The tail roller of a conveyor turns on a fixed axle, and this axle also tensions the belt. It slides 35 mm along the machine, drawn by an M6 screw at each end.

All positions count from the machine's centre line, alike on both sides:

- Ball bearing 6302 of the roller, bore 15 mm: from 241 to 254 mm. The outer ring is pressed into the roller.
- Dust shield, bore 12.8 mm, pressed on: from 254.5 to 258 mm.
- Guard arm, 1.5 mm sheet with a 13.1 mm hole: next to the shield.
- Frame plate: from 260 mm, with a slot 13.1 mm high and 12.5 mm deep.
- Take-up screw: at 266.25 mm, level with the axle's centre and square to it.

The axle must not turn, and errors of length or warmth must not squeeze the bearings. Each run of the belt pulls 400 N, so each bearing and each screw carries 400 N. Dry indoor air. 150 a year.

Every diameter here is round and concentric, so the axle is turned from free-cutting 11SMnPb30 bar and zinc-plated against rust.

It is 544 mm long, which leaves 0.5 mm at the bottom of each slot. The 12.9 mm ends slide in the slots and grip the shields with 0.1 mm of interference. An M6 thread across each end takes the take-up screw, which also keeps the axle from turning.

The load stands still on the inner rings, so they may sit loosely. Their 14.99 mm seats let them slide, with 0.3 mm of room toward a 21 mm collar and 0.5 mm toward the shield. Nothing can then preload the balls. The 14.99 mm must hold after plating: 5 µm of zinc adds 0.01 mm to the diameter, so the seats are turned to 14.98 mm. The seat ends in a step that stops the shield at 254.5 mm.

Each bearing pulls 18.75 mm inside its screw: 400 × 18.75 = 7,500 N·mm. On the 15 mm seat beside the collar that gives 7,500 / 331 = 23 MPa. The middle is 18 mm thick.

The model, in FreeCAD:

```python
"""Tail axle. The take-up screws run in a thread across each end, and keep it from turning."""

import FreeCAD as App
import Part
from FreeCAD import Vector

NEAR, FAR = -1, 1
SIDES = (NEAR, FAR)
SHEET = 1.5  # the sheet wall outside the frame plate
WALL_Y, PLATE_IN = 276, 260
PLATE_OUT = WALL_Y - SHEET
PLATE_T = PLATE_OUT - PLATE_IN
RAIL_T = 2
TONGUE_T = PLATE_T - RAIL_T
TONGUE_Y = PLATE_IN + TONGUE_T / 2
B6302 = (15, 42, 13, 23.6)
ROLLER_SEAT_Y = 241
AXLE_COLLAR, COLLAR_RUN_OUT = (21, 8), 4  # the shoulder for a 6302: diameter and width
RING_PLAY = (0.3, 0.5)  # each inner ring slides on the axle: its room toward the collar, and toward the shield
AXLE_D = 18
SPIGOT_D = 12.9
END_PLAY = 0.5
TIGHT = 0.01
TAIL_AXLE_END = PLATE_IN + TONGUE_T - END_PLAY
SHIELD_Y = ROLLER_SEAT_Y + B6302[2] + RING_PLAY[1]


def drill(body, points, normal, d, depth):
    """Holes from a plane along its normal."""
    return body.cut([Part.makeCylinder(d / 2, depth, point, normal) for point in points])


def turned(profile):
    """A body of revolution about z, from radii and heights."""
    points = [Vector(r, 0, z) for r, z in profile]
    half = Part.Face(Part.makePolygon(points + points[:1]))
    return half.revolve(Vector(0, 0, 0), Vector(0, 0, 1), 360)


def both_ends(half):
    """A turned profile that is the same at both ends."""
    return [*half, *((r, -z) for r, z in reversed(half))]


def axle_profile(end):
    """The load stands still on the inner rings, so they slide on their seats: neither length errors nor warmth can preload the balls."""
    seat = (B6302[0] - TIGHT) / 2  # shaft seat 6302, g6
    spigot, collar, shoulder = SPIGOT_D / 2, AXLE_COLLAR[0] / 2, ROLLER_SEAT_Y - RING_PLAY[0]
    return both_ends([(0, end), (spigot - 0.5, end), (spigot, end - 0.5), (spigot, SHIELD_Y), (seat - 0.1, SHIELD_Y), (seat, SHIELD_Y - RING_PLAY[1]),
                      (seat, shoulder), (collar, shoulder), (collar, shoulder - AXLE_COLLAR[1]), (AXLE_D / 2, shoulder - AXLE_COLLAR[1] - COLLAR_RUN_OUT)])


axle = turned(axle_profile(TAIL_AXLE_END))
axle = drill(axle, [Vector(-AXLE_D / 2, 0, side * TONGUE_Y) for side in SIDES], Vector(1, 0, 0), 6, AXLE_D)

result = axle
Part.show(result)
```
